Propeller guard for a folding toy drone; 400,000 a year, visible. Datum: the arm's hinge axis, x outward, z up.
- Propeller: 60 mm across, axis x = 48, blades at about z = -15.7.
- Folded, the guard is part of a ball: its outside lies on a sphere of radius 50 centred at x = 35.05, z = -31.57.
- Arm: shoulder edges run from (15.6, ±15.1) to (23.6, ±11.1). Bosses of 3.1 mm at (16.9, ±11.8) end at z = 8.7 and take 1.4 mm screws from below. Two girders have their outer faces at y = ±10.1.
- A cover strip 3.6 mm wide under the arm needs holding up at x = 20.9. Its underside and the girders' lie there on a sphere of radius 46.9 about the same centre; the underside of the arm's skin at the shoulders is at radius 49.
- Loads: light wall bumps; 10 N upward at the outermost point when a child pulls the arm open.
- Before folding, the user turns the blades to 60 degrees from the arm, anticlockwise seen from above, and needs a mark for it.

The sphere fixes the surface, so what remains is how far the band tilts and how it keeps stiff. Leaning it 19.5 degrees outward puts its tip at x = 80.3, 2.3 mm past the blades, and a little over 4 mm above them.

A 1 mm band about 6 mm wide would be too soft for 10 N at the tip. A keel under it makes it 1.7 mm thick there and 3.2 mm near the arm, where the bending is greatest, while the visible edges stay thin. Two tabs 3.7 mm thick carry the load to the arm's screws.

A bridge under the arm joins the tabs. It closes the ring and holds the cover strip up. The melt enters at the tip, so the weld line falls in the bridge and not in the band.

It is moulded in ABS and sprayed gold. A small pip underneath marks the blade's place. The ring's axis leans, so the pip has a bearing of 57.4 degrees about it, which is 60 degrees about the propeller's axis; at a bearing of 60 it would stand at 62.6 degrees seen from above, 1.3 mm off the blade's line. Its flat top lies inside the keel, 2.5 mm above the pip's centre. At only 0.8 mm its inner side would stop up to 1.4 mm short of the keel's steep inner flank, a gap that a mould opening up and down can't form. The visible face is still at least 0.4 mm above the top, and a draft of 2 degrees leaves the pip's tip 1.2 mm wide.

CAD program (CadQuery, mm):

```python
"""Guard ring."""

import math
import cadquery as cq

BALL_R, BALL_Z = 50, 43
HINGE_R, HINGE_Z = 25, 83
FOLD = 80
PIP_BEARING = 57.4  # about the ring's leaning axis; about the propeller's it is 60, the blades' angle from the arm while it folds
WALL = 0.9
RIB_DRAFT = 0.6
PLAY = 0.1
LONG_SCREW = 5
PILOT_D = 1.1
CLEAR_D = 1.6
TIP_ROOM = 0.5
ARM_DEPTH = 3.1
SKIN_T = 1  # of the arm, over the tabs
OUTLINE_Z = 10  # the height at which the arm's shoulder edges have these places
SHOULDER_OUT, SHOULDER_IN = (15.6, 15.1), (23.6, 11.1)
ARM_BOSS_D, ARM_GRIP = 3.1, 1.8
GIRDER_OUT = ((0, 7.9), (5, 8), (9.8, 10.1), (23.4, 10.1))  # its outer face
RING_TILT, RING_T = 19.5, 1
RING_BEARINGS = (0, 45, 90, 120, 150, 180)
RING_OUTER = (45.3, 42.7, 41, 41.6, 45, 51)
RING_INNER = (38, 36, 34.3, 34.8, 35, 34.5)
RING_DEPTH = (1.7, 1.9, 2.4, 2.9, 3.2, 3.2)  # over the keel on its underside
KEEL_ACROSS = (0.04, 0.38, 0.75, 0.96)  # the keel's foot, crest and foot, as shares of the band's width
TAB_W, TAB_L, TAB_HEEL, TAB_DEPTH, TAB_SCREW_AT = 7, 5, 1.6, 4.7, (-1.8, -2.4)
BRIDGE_X, BRIDGE_W = 20.9, 3
PIP_D, PIP_ROOT, PIP_H = 1.4, 2.5, 0.8  # under the ring, with its root inside the keel; the blade is turned to it before the arm is folded
PIP_DRAFT = 2


def polar(radius, angle):
    return radius * math.cos(math.radians(angle)), radius * math.sin(math.radians(angle))


def tan(angle):
    return math.tan(math.radians(angle))


PETAL_CENTRE = cq.Vector(
    (cq.Location((0, 0, 0), (0, 1, 0), -FOLD) * cq.Location((-HINGE_R, 0, BALL_Z - HINGE_Z))).toTuple()[0]
)  # the ball's centre, as the open arm carries it
SKIN_R, RIM_R = BALL_R - SKIN_T, BALL_R - ARM_DEPTH
TAB_R = BALL_R - TAB_DEPTH


def petal_z(radius, x, y=0):
    """Height of the open arm's sphere of that radius."""
    return PETAL_CENTRE.z + math.sqrt(radius**2 - (x - PETAL_CENTRE.x) ** 2 - y**2)


SHOULDER_EDGE = cq.Plane(
    origin=(cq.Vector(SHOULDER_IN) + cq.Vector(SHOULDER_OUT)) * 0.5,
    xDir=cq.Vector(SHOULDER_IN) - cq.Vector(SHOULDER_OUT),
    normal=(0, 0, 1),
)
TAB_SCREW = SHOULDER_EDGE.toWorldCoords(TAB_SCREW_AT)


def arm_screw_seat(x, y):
    return petal_z(BALL_R, x - PILOT_D / 2, y) - WALL - TIP_ROOM - LONG_SCREW


def ball(radius):
    """A sphere about the open arm's centre."""
    return cq.Workplane(cq.Plane(PETAL_CENTRE, xDir=(0, 0, -1), normal=(0, 1, 0))).sphere(radius)


def slab(x0, x1, y0, y1, z0=-BALL_R, z1=BALL_R):
    return cq.Workplane(origin=(x0, y0, z0)).box(x1 - x0, y1 - y0, z1 - z0, centered=False)


def ring_joint(length, width, out=0.0, draft=0):
    """An upright block on the left shoulder's edge, where the ring meets the arm; it begins that far out, and runs inward."""
    height = 3 * OUTLINE_Z
    less = 2 * height * tan(draft)
    return (
        cq.Workplane(SHOULDER_EDGE)
        .workplane(offset=-OUTLINE_Z)
        .center(0, out - length / 2)
        .rect(width - less, length - less)
        .workplane(offset=height)
        .rect(width, length)
        .loft(ruled=True)
    )


RING_PLANE = cq.Plane(cq.Location(PETAL_CENTRE, (0, 1, 0), RING_TILT))


def ring_point(far, angle, bearing):
    """The place at that distance from the ball's centre, angle from the ring's axis and bearing round it."""
    along, across = polar(far, angle)
    return RING_PLANE.toWorldCoords((*polar(across, bearing), along))


def ring_edge(places):
    """A closed curve round the ring through places (distance from the ball's centre, angle from the ring's axis), one at each bearing."""
    half = list(zip(RING_BEARINGS, places))
    whole = half[::-1] + [(-bearing, place) for bearing, place in half[1:-1]]
    return cq.Edge.makeSpline([ring_point(far, angle, bearing) for bearing, (far, angle) in whole], periodic=True)


def ring_cone(angles):
    """All that lies within one of the ring's edges, as seen from the ball's centre."""
    edges = [
        cq.Wire.assembleEdges([ring_edge([(height / polar(1, angle)[0], angle) for angle in angles])])
        for height in (BALL_R / 2, BALL_R + 1)
    ]
    return cq.Solid.makeLoft(edges, True)


def ring_keel():
    """Stiffens the band from below, most toward the arm, and leaves its edges thin."""
    foot = [RING_T - 3 * PLAY] * len(RING_DEPTH)
    edges = [
        ring_edge([(BALL_R - depth, inner + share * (outer - inner)) for depth, inner, outer in zip(depths, RING_INNER, RING_OUTER)])
        for share, depths in zip(KEEL_ACROSS, (foot, RING_DEPTH, RING_DEPTH, foot))
    ]
    faces = [cq.Face.makeRuledSurface(a, b) for a, b in zip(edges, edges[1:] + edges[:1])]
    return cq.Solid.makeSolid(cq.Shell.makeShell(faces)).fix()


def tab_corner(grow, z0, z1):
    """The corner of the left tab in which the arm's boss stands, grown all round at z0; it narrows toward z1."""
    radius = ARM_BOSS_D / 2 + PLAY + grow
    less = abs(z1 - z0) * tan(RIB_DRAFT)
    wide = cq.Sketch().rect(2 * TAB_W, 2 * TAB_W).vertices().fillet(radius)
    narrow = cq.Sketch().rect(2 * (TAB_W - less), 2 * (TAB_W - less)).vertices().fillet(radius - less)
    return (
        cq.Workplane(origin=(TAB_SCREW.x + radius - TAB_W, TAB_SCREW.y + radius - TAB_W, z0))
        .placeSketch(wide, narrow.moved(cq.Location((0, 0, z1 - z0))))
        .loft()
    )


def make_guard_ring():
    """A closed ring: under the arm its ends are deep tabs, joined by a bridge that bears on the girders and holds the cover up."""
    girder_y, deep, seat = GIRDER_OUT[-1][1] + PLAY, ball(TAB_R), arm_screw_seat(TAB_SCREW.x, TAB_SCREW.y)
    pip = ring_point(BALL_R - RING_DEPTH[2], (RING_INNER[1] + RING_OUTER[1]) / 2, PIP_BEARING)

    screw_hole = cq.Workplane(origin=(TAB_SCREW.x, TAB_SCREW.y, seat)).circle(CLEAR_D / 2).extrude(LONG_SCREW)
    tab = (
        ring_joint(TAB_L + TAB_HEEL, TAB_W, TAB_HEEL, RIB_DRAFT)
        .intersect(ball(SKIN_R))
        .cut(deep.cut(tab_corner(WALL, seat + 2 * LONG_SCREW, seat)))
        .intersect(slab(0, BALL_R, girder_y, BALL_R, seat))
        .cut(tab_corner(PLAY / 2, seat + ARM_GRIP + LONG_SCREW, seat + ARM_GRIP))
        .cut(screw_hole)
    )

    gap = ring_joint(4 * TAB_L, 3.5 * TAB_W, PLAY)
    bridge = (
        slab(BRIDGE_X - BRIDGE_W / 2, BRIDGE_X + BRIDGE_W / 2, -girder_y - WALL, girder_y + WALL, 0)
        .intersect(ball(RIM_R))
        .cut(deep)
    )
    pip_height = PIP_ROOT + PIP_H
    peg = cq.Solid.makeCone(
        PIP_D / 2,
        PIP_D / 2 - pip_height * tan(PIP_DRAFT),
        pip_height,
        cq.Vector(pip.x, pip.y, pip.z + PIP_ROOT),
        cq.Vector(0, 0, -1),
    )
    return (
        ball(BALL_R)
        .cut(ball(BALL_R - RING_T))
        .intersect(cq.Workplane(obj=ring_cone(RING_OUTER)))
        .cut(cq.Workplane(obj=ring_cone(RING_INNER)))
        .union(cq.Workplane(obj=ring_keel()))
        .cut(gap)
        .cut(gap.mirror("XZ"))
        .union(tab)
        .union(tab.mirror("XZ"))
        .union(bridge)
        .union(cq.Workplane(obj=peg))
    )


result = make_guard_ring()
```
